Job: press a floating heat sink down onto a plug-in module, and let it rise 0.5 mm each time a module enters. 200,000 a year.

All in mm: x from the cage's centreline, y from its mouth, z from its underside.

- Sink: two cross slots 2.8 wide at y 20 and 43.4, floors at z 11.9 on an empty port. Fins fill x ±7.25. The base reaches x ±8 and z 10.05, but is cut back to x 7.25 at the slots on the +x side.
- +x wall, outer face x 9.575: two upright ears with windows 2.7 wide, z 8.4 to 9.6, at the same y. The cage's roof, top at z 9.3, is cut away 5.3 wide at each ear.
- -x wall, outer face x -9.575: two hooks 2 wide at the same y, sloping down and out at 45° from z 8.4, standing 0.8 off the wall.
- Force: at least 5 N on an empty port, at most 35 N with a module.
- Neighbouring ports begin at x ±12.
- Fitted by hand without loose fasteners.

One strip has to be spring, hook and latch at once, so the clip is 301 stainless spring strip, 0.3 mm thick, from a progressive die. Two bars, 2.4 wide, lie in the slots with 0.2 mm play each side. They bow down to the slot floors and flatten as the sink rises. Forming them with overbend preloads them; I estimate 7 N on an empty port and 20 to 25 N on a module, to be tested.

The program draws the clip free, as it leaves the die, with the bows reaching z 11.65, 0.25 mm below the slot floors. Bows that only touched the floors would press with 0 N on an empty port, and 5 N is needed. The estimates mean 26 to 36 N per mm of rise, so 7 N takes about 0.25 mm, to be set on trial clips.

At 25 N each bar carries 12.5 N, half at each end. With ends free to tilt, 6.25 N at 7.4 mm would bend it with 46 N·mm and move its ends by 6.25 × 7.4² × (7.4/3 + 2.25) / 1,026 = 1.57 mm, where 1,026 N·mm² is its bending stiffness. Preload and rise give only 0.75 mm, so a clip that reaches 25 N has its ends held by the legs: 18 N·mm there takes back 18 × 9.65² / (2 × 1,026) = 0.82 mm and leaves 28 N·mm in the middle. The section modulus is 0.036 mm³, so the stress is about 780 MPa. Full-hard 301 may yield at 965 MPa. The strip must therefore be ordered full-hard, and rolled in the direction of the bars, so that the curls bend across the grain. Trial clips must show that the bows take no set.

At +x each leg ends in a curl of 1.2 mm inner radius, four times the thickness, which hard strip can take. It turns through 150°, passes through the ear's window and bears on its upper edge, reaching x 10.65.

At -x the legs widen to 3.7 mm feet with eyes 2.3 wide, which snap over the hooks. The upward pull wedges them in behind the 45° slope.

A rail from z 10.9 to 11.8 joins the two +x legs, so the clip is handled as one piece. It clears the raised base at z 10.55.

CAD program (CadQuery, mm):

```python
"""Clip, drawn free, with the overbend that preloads it. The near side is +x, the far side -x."""

from math import cos, radians, sin, sqrt, tan
import cadquery as cq

T = 0.25  # the cage's sheet
BORE_W = 18.65
BORE_H = 8.8
WIDTH = BORE_W + 2 * T
HEIGHT = BORE_H + 2 * T
BARS = (20, 43.4)
EYE_HI = 9.6
LOCK_ROOT = 8.4
LOCK_RISE = 45
CROSS_Z = 2.6
CLIP_T, BAR_W = 0.3, 2.4
CLIP_R = 4 * CLIP_T  # the least radius of hard strip, for knees and hooks alike
CLIP_TOP, CLIP_NEAR_X, CLIP_FAR_X = 13.3, 8, -WIDTH / 2 - CLIP_T / 2  # middle of the strip
RAIL_LO, RAIL_HI, RAIL_R = 10.9, 11.8, 0.1
FOOT_LO, FOOT_HI, FOOT_W, FOOT_EYE_W, FOOT_EYE_H = 7, 10, 3.7, 2.3, 1.4
LOCK_Z = LOCK_ROOT - (CLIP_T + T / 2) / tan(radians(LOCK_RISE)) - T / 2 / sin(radians(LOCK_RISE))  # where the foot's eye bears
BOW_ANGLE, BOW_R, BOW_FLAT, HOOK_ANGLE = 25, 2, 4.5, 150
PRELOAD = 0.25  # the free bows reach this far below the slot floors; to be set on trial clips
MID_R, BOW_ARCS, BOW_DEEP = CLIP_R + CLIP_T / 2, 2 * BOW_R + CLIP_T, CLIP_TOP - CLIP_T / 2 - HEIGHT - CROSS_Z + PRELOAD
BOW_SLOPE = (BOW_DEEP - BOW_ARCS * (1 - cos(radians(BOW_ANGLE)))) / sin(radians(BOW_ANGLE))
BOW_HALF = BOW_FLAT / 2 + BOW_ARCS * sin(radians(BOW_ANGLE)) + BOW_SLOPE * cos(radians(BOW_ANGLE))
HOOK_Z = EYE_HI + sqrt(CLIP_R ** 2 - (WIDTH / 2 - CLIP_NEAR_X - MID_R) ** 2)  # middle of the curl, which bears on the ear's outer edge
CLIP = [CLIP_TOP - MID_R - FOOT_HI, (-90, CLIP_R), -CLIP_FAR_X - MID_R - BOW_HALF,
        (-BOW_ANGLE, BOW_R), BOW_SLOPE, (BOW_ANGLE, BOW_R), BOW_FLAT, (BOW_ANGLE, BOW_R), BOW_SLOPE, (-BOW_ANGLE, BOW_R),
        CLIP_NEAR_X - MID_R - BOW_HALF, (-90, CLIP_R), CLIP_TOP - MID_R - HOOK_Z, (HOOK_ANGLE, CLIP_R)]


def section(plane, start, heading, steps, t):
    """The section of bent sheet about its middle line."""
    (x, y), way = start, heading
    places = [(x, y, way)]  # the start, then the middle and end of each step
    for step in steps:
        turn = step[0] if isinstance(step, tuple) else 0
        run = 2 * (step[1] + t / 2) * sin(radians(abs(turn) / 4)) if turn else step / 2
        for _ in range(2):
            x += run * cos(radians(way + turn / 4))
            y += run * sin(radians(way + turn / 4))
            way += turn / 2
            places.append((x, y, way))
    left, right = [
        [(px - d * sin(radians(a)), py + d * cos(radians(a))) for px, py, a in places]
        for d in (t / 2, -t / 2)
    ]

    outline = plane.moveTo(*left[0])
    for i, step in enumerate(steps):
        if isinstance(step, tuple):
            outline = outline.threePointArc(left[2 * i + 1], left[2 * i + 2])
        else:
            outline = outline.lineTo(*left[2 * i + 2])
    outline = outline.lineTo(*right[-1])
    for i, step in reversed(list(enumerate(steps))):
        if isinstance(step, tuple):
            outline = outline.threePointArc(right[2 * i + 1], right[2 * i])
        else:
            outline = outline.lineTo(*right[2 * i])
    return outline.close()


def clip_feet():
    """The feet of the clip's far legs, whose eyes snap over the far wall's hooks."""
    plane = cq.Workplane("YZ", origin=(CLIP_FAR_X - CLIP_T / 2, 0, 0))
    feet = (
        plane.pushPoints([(y, (FOOT_LO + FOOT_HI) / 2) for y in BARS])
        .rect(FOOT_W, FOOT_HI - FOOT_LO)
        .extrude(CLIP_T)
        .edges("|X")
        .fillet(0.3)
    )
    eyes = (
        plane.pushPoints([(y, LOCK_Z + FOOT_EYE_H / 2) for y in BARS])
        .rect(FOOT_EYE_W, FOOT_EYE_H)
        .extrude(CLIP_T)
        .edges("|X")
        .fillet(0.1)
    )
    return feet.cut(eyes)


def clip_rail():
    """The rail that joins the clip's near legs."""
    plane = cq.Workplane("YZ", origin=(CLIP_NEAR_X - CLIP_T / 2, 0, 0))
    legs = (
        plane.pushPoints([(y, (HOOK_Z + CLIP_TOP - MID_R) / 2) for y in BARS])
        .rect(BAR_W, CLIP_TOP - MID_R - HOOK_Z)
        .extrude(CLIP_T)
    )
    rail = (
        plane.pushPoints([(sum(BARS) / 2, (RAIL_LO + RAIL_HI) / 2)])
        .rect(BARS[1] - BARS[0], RAIL_HI - RAIL_LO)
        .extrude(CLIP_T)
    )
    return (
        legs.union(rail)
        .edges("|X")
        .filter(lambda e: RAIL_LO - 0.01 < e.Center().z < RAIL_HI + 0.01)
        .fillet(RAIL_R)
    )


# bowed bars with their legs and hooks
bar = section(
    cq.Workplane("XZ", origin=(0, BAR_W / 2, 0)), (CLIP_FAR_X, FOOT_HI), 90, CLIP, CLIP_T
).extrude(BAR_W)

clip = clip_rail()
for y in BARS:
    clip = clip.union(bar.translate((0, y, 0)))
clip = clip.union(clip_feet())

result = clip
```
